- Keeps the oil in where a fixed axle's end comes through the cover of a gear case.
- The cover is 12.7 mm steel plate, and its outer face is the datum. The hole is 50.3 in diameter.
- The axle's end is 50 across and stops 1 mm below the datum. It does not turn and puts no load on this part.
- Hot oil splashes inside; there is no pressure to speak of. Outside is an engine bay that gets washed down.
- The cover is taken off whole for repairs, so this joint never has to open.
- Needed: ten a year.

Since the joint never opens, a disc welded over the hole is the simplest seal: no gasket, no screws and nothing to work loose.

The axle stops 1 mm short of the cover's face, so the disc can be flat. I make it 70 in diameter, which laps the hole by nearly 10 mm all round and keeps the weld away from the axle's end.

It carries no load, so the thickness only has to suit welding: 4.8 mm S355 takes a fillet weld without burning through. It is laser cut, and small enough to come from the offcuts of larger plates.

CAD program (FreeCAD, mm):

```python
"""Axle cap."""

import FreeCAD as App
import Part
from FreeCAD import Vector

T5 = 4.76

t = T5

result = Part.makeCylinder(70 / 2, t)
Part.show(result)
```
